- Nine pipettes hang from this part by their finger hooks; it turns with the rotor beneath.
- Datum: the tops of the rotor's nine fins, at 40°, each 1.7 mm thick there, thickening 0.5° a side downward, and reaching 37 mm out.
- Centre: an M28 neck rises 19 mm above the datum; the sleeve below it is 32.2 mm across.
- Cap: its collar, 37.5 mm inside and 41.5 mm outside, clamps down at 7 mm above the datum.
- Pipettes: 100 g each, with every place rated for 1.5 N; handle 25 mm across, its axis 77 mm out. The hook is 9 mm wide with a 10 mm inside radius, and its tip ends about 34 mm inboard of that axis.
- Lower seats on the rotor lie midway between fins. Pipettes must hang exactly above them, and wrong assembly must be impossible.
- Seen from above: white, smooth, wiped with ethanol and bleach.
- 20,000 a year.

Each hook needs a bridge to hang on, with an opening either side. I put a notch of 13.5 mm radius in the edge for the handle and a 23 × 13.5 mm slot, centred 43 mm out, for the tip. About 10 mm of disc is left between them, inside the hook's 20 mm span.

The disc is moulded in ABS, 146 mm across, with a 3 mm top and a 2.5 mm skirt that makes it 16 mm deep. It is cored from below, so the visible face stays smooth. Rounded upper edges suit hooks and wiping.

Nine ribs, 4 mm high, lie on the fins and carry the lobes between notches. Tapered teeth around the centre reach 9 mm below the fin tops and steer the fins into 2 mm keyways, so the disc seats only with its notches above the lower seats. If it is set down almost exactly halfway, it stands on the tooth tips until turned slightly.

CAD program (CadQuery, mm):

```python
"""Top disc. Z = 0 is the rim's lower edge, level with the tooth tips; the fin tops, the brief's datum, lie at Z = 9."""

from math import radians, tan
import cadquery as cq

PLACES = 9
PITCH = 360 / PLACES
WALL = 2.5
THIN_WALL = 2
DRAFT = 0.5  # ribs, fins and tall walls
SEAT_DRAFT = 1
RIM_DRAFT = 3
EASE = 0.5  # broken edges
LEAD_IN = 1
ROOT_R = 0.7  # inside corners
FIT_PLAY = 0.3
CORNER_R, INNER_CORNER_R = 3, 1
NECK_D = 28
DISC_R, DISC_H, DISC_T, DISC_ROUND = 73, 16, 3, 2
NOTCH_R, NOTCH_AT = 13.5, 74.5
SLOT_L, SLOT_W, SLOT_AT = 23, 13.5, 43
DISC_RIB_T, DISC_RIB_H = 1.5, 4
CROWN_R, CROWN_T, KEY_W, KEY_H, TOOTH_TIP = 19, 1.8, 2, 1.5, 1.2


def lean(height, angle=DRAFT):
    """How far a drafted face moves over a height."""
    return height * tan(radians(angle))


def lobed(radius, seat_r, seat_at, inset=0, corner_r=CORNER_R):
    """A tier's outline: a circle with a round seat at each place."""
    return (
        cq.Sketch()
        .circle(radius - inset)
        .parray(seat_at, PITCH / 2, 360, PLACES)
        .circle(seat_r + inset, mode="s")
        .reset()
        .clean()
        .vertices()
        .fillet(corner_r)
        .reset()
    )


def make_crown():
    """Tapered teeth under the disc, one in each bay of the rotor. Their flanks steer the fins into the keyways,
    so the disc seats only with its notches over the rotor's lower seats"""
    ceiling = DISC_H - DISC_T
    roof, slim = ceiling - DISC_RIB_H, lean(ceiling)
    sections = []
    for r in (CROWN_R - WALL, CROWN_R + WALL):
        foot = lean(r, PITCH / 2) - TOOTH_TIP / 2
        half = [(foot, 0), (KEY_W / 2, roof - KEY_H), (KEY_W / 2, roof)]
        outline = half + [(-y, z) for y, z in reversed(half)]
        sections.append(cq.Wire.makePolygon([cq.Vector(r, y, z) for y, z in outline], close=True))
    keyway = cq.Workplane(obj=cq.Solid.makeLoft(sections))
    crown = (
        cq.Workplane("XZ")
        .polyline([(CROWN_R + slim, 0), (CROWN_R + CROWN_T - slim, 0), (CROWN_R + CROWN_T, ceiling), (CROWN_R, ceiling)])
        .close()
        .revolve(360, (0, 0, 0), (0, 1, 0))
    )
    for i in range(PLACES):
        crown = crown.cut(keyway.rotate((0, 0, 0), (0, 0, 1), i * PITCH))
    return crown.faces("<Z").edges("not %CIRCLE").fillet(LEAD_IN)


ceiling, rib_at = DISC_H - DISC_T, CROWN_R + EASE
hollow = (
    cq.Workplane("XY")
    .placeSketch(lobed(DISC_R, NOTCH_R, NOTCH_AT, WALL, INNER_CORNER_R + ROOT_R))
    .extrude(ceiling, taper=RIM_DRAFT)
    .faces(">Z").edges().fillet(ROOT_R)
)

# it lies on a fin and carries that lobe
rib_foot = DISC_RIB_T / 2 - lean(DISC_RIB_H, SEAT_DRAFT)
rib = (
    cq.Workplane("YZ", origin=(rib_at, 0, 0))
    .polyline([
        (-DISC_RIB_T, ceiling + EASE),
        (-DISC_RIB_T, ceiling),
        (-DISC_RIB_T / 2, ceiling),
        (-rib_foot, ceiling - DISC_RIB_H),
        (rib_foot, ceiling - DISC_RIB_H),
        (DISC_RIB_T / 2, ceiling),
        (DISC_RIB_T, ceiling),
        (DISC_RIB_T, ceiling + EASE),
    ])
    .close()
    .extrude(DISC_R - THIN_WALL - rib_at)
    .edges("|X")
    .edges(cq.selectors.BoxSelector(
        (0, -DISC_RIB_T / 2 - EASE, ceiling - EASE),
        (DISC_R, DISC_RIB_T / 2 + EASE, ceiling + EASE),
    ))
    .fillet(EASE)
)

disc = (
    cq.Workplane("XY")
    .placeSketch(lobed(DISC_R, NOTCH_R, NOTCH_AT))
    .extrude(DISC_H, taper=RIM_DRAFT)
    .faces(">Z").edges().fillet(DISC_ROUND)
    .faces("<Z").edges().fillet(EASE)
    .cut(hollow)
)
disc = (
    disc.faces(">Z").workplane()
    .polarArray(SLOT_AT, PITCH / 2, 360, PLACES)
    .slot2D(SLOT_L, SLOT_W, 90)
    .cutBlind(-2 * DISC_T, taper=RIM_DRAFT)
)
slot_rims = [edge for wire in disc.faces(">Z").val().innerWires() for edge in wire.Edges()]
disc = disc.newObject(slot_rims).fillet(EASE)
disc = disc.faces(">Z").workplane().hole(NECK_D + FIT_PLAY)
disc = (
    disc.union(make_crown())
    .edges("%CIRCLE")
    .filter(lambda e: abs(e.Center().z - ceiling) < 0.01 and CROWN_R - 0.01 < e.radius() < CROWN_R + CROWN_T + 0.01)
    .fillet(EASE)
)
for i in range(PLACES):
    disc = disc.union(rib.rotate((0, 0, 0), (0, 0, 1), i * PITCH))

result = disc
```
